The driven wheels of a driverless parcel vehicle each need a hub between half shaft, wheel and brake disc, 200 a year, for wet and salted roads. From the wheel's mounting face, the 20 mm shaft comes from a shoulder 48 mm inboard and ends 1 mm inboard, with a 6 x 6 x 28 mm key to DIN 6885, then an M16 thread for a 30 mm washer and a 24 mm nut; the wheel has a 60 mm bore and four M10 studs on a 100 mm circle, and the disc, with a 58 mm bore and six M6 screws on 70 mm, seats 38 mm inboard. The parking brake puts up to 120 N·m through the shaft, and in a slide the road, 197 mm below the axis, pushes the wheel inward with 1,640 N.

Everything but the keyway and holes is round about one axis, so the hub is turned from C45 and the keyway broached. Zinc plating keeps the salt off; the bore is masked to keep its fit, and greased.

The key decides the steel. The torque presses it with 120 / 0.010 = 12 kN, on about 22 x 2.5 mm of keyway wall: 218 MPa. C45 bears that, where mild steel would be near its yield. A slide tips the hub on the shaft with 1,640 N x 197 mm = 323 N·m, which presses the 47 mm of bore with only about 44 MPa.

From inboard, a 57.8 mm pilot centres the disc. An 82 mm body follows, with six M6 threads 14 mm deep and 3 mm of steel outside them. The wheel flange is 124 mm across and 12 mm thick, and a 59.9 mm spigot centres the wheel, so the studs only clamp. They are M10 x 40 cap screws from inboard, and once the disc is on, no key reaches their sockets. In plain 10 mm holes they would turn with the wheel nuts. So the holes have M10 threads, 7 mm long, behind an 11.5 mm counterbore 5 mm deep from inboard, which clears the screw's unthreaded neck and the fillet under its head. The screws are tightened up to their heads in threadlocker before the disc goes on.

The spigot is hollowed to 52 mm down to the mounting face. There the washer bears on the hub just past the shaft's end, and a socket fits round the nut.

CAD program (CadQuery, mm):

```python
"""Rear hub."""

from math import cos, radians, sin
import cadquery as cq

HUB_L = 38
HUB_ENDS = (-48, 12)
HUB_D = 82
FLANGE_D = 124
FLANGE_T = 12
SPIGOT_D = 60
STUD_PCD = 100
STUD_NECK = (11.5, 5)  # counterbore for a stud's unthreaded neck: diameter, depth
BEARING_D = 52
SHAFT_D = 20
DISC_BORE = 58
DISC_PCD = 70
DISC_SCREWS = 6


def turned(profile):
    """(radius, z) points revolved about z."""
    return cq.Workplane("XZ").polyline(profile).close().revolve(360, (0, 0, 0), (0, 1, 0))


def circle_of(pcd, count, first=45):
    return [(pcd / 2 * cos(radians(first + 360 * k / count)), pcd / 2 * sin(radians(first + 360 * k / count))) for k in range(count)]


PITCH = {3: 0.5, 4: 0.7, 5: 0.8, 6: 1, 8: 1.25, 10: 1.5, 12: 1.75, 16: 2}


def tap_drill(d):
    return round(d - PITCH[d] + 0.01, 1)


def tapped(d, depth):
    """A blind tapped hole up from z = 0, with the drill's run-out and point."""
    core, end = tap_drill(d) / 2, depth + 3 * PITCH[d]
    return turned([(0, 0), (d / 2, 0), (d / 2, depth), (core, depth), (core, end), (0, end + 0.6 * core)])


def hub_outside():
    pilot, (back, front) = DISC_BORE / 2 - 0.1, HUB_ENDS
    return [(pilot - 0.5, back), (pilot, back + 0.5), (pilot, -HUB_L), (HUB_D / 2 - 0.5, -HUB_L), (HUB_D / 2, 0.5 - HUB_L), (HUB_D / 2, -FLANGE_T),
            (FLANGE_D / 2, -FLANGE_T), (FLANGE_D / 2, -0.5), (FLANGE_D / 2 - 0.5, 0), (SPIGOT_D / 2 - 0.05, 0), (SPIGOT_D / 2 - 0.05, front - 1), (SPIGOT_D / 2 - 1, front)]


def disc_screws():
    return circle_of(DISC_PCD, DISC_SCREWS, 0)


def hub(bore):
    body = turned(hub_outside() + bore)
    # The studs' holes are tapped M10; like the M6 threads, they are drawn at their full diameter
    flange_back = cq.Workplane("XY", origin=(0, 0, -FLANGE_T)).pushPoints(circle_of(STUD_PCD, 4))
    body = body.cut(flange_back.circle(10 / 2).extrude(FLANGE_T))
    body = body.cut(flange_back.circle(STUD_NECK[0] / 2).extrude(STUD_NECK[1]))
    for x, y in disc_screws():
        body = body.cut(tapped(6, 14).translate((x, y, -HUB_L)))
    return body


def rear_hub_bore():
    r, (back, front) = SHAFT_D / 2, HUB_ENDS
    return [(BEARING_D / 2, front), (BEARING_D / 2, 0), (r, 0), (r, back + 0.5), (r + 0.5, back)]


# DIN 6885 keyway
keyway = cq.Workplane("XY", origin=(0, 0, HUB_ENDS[0])).box(SHAFT_D / 2 + 2.8, 6, -HUB_ENDS[0], centered=(False, True, False))

result = hub(rear_hub_bore()).cut(keyway)
```
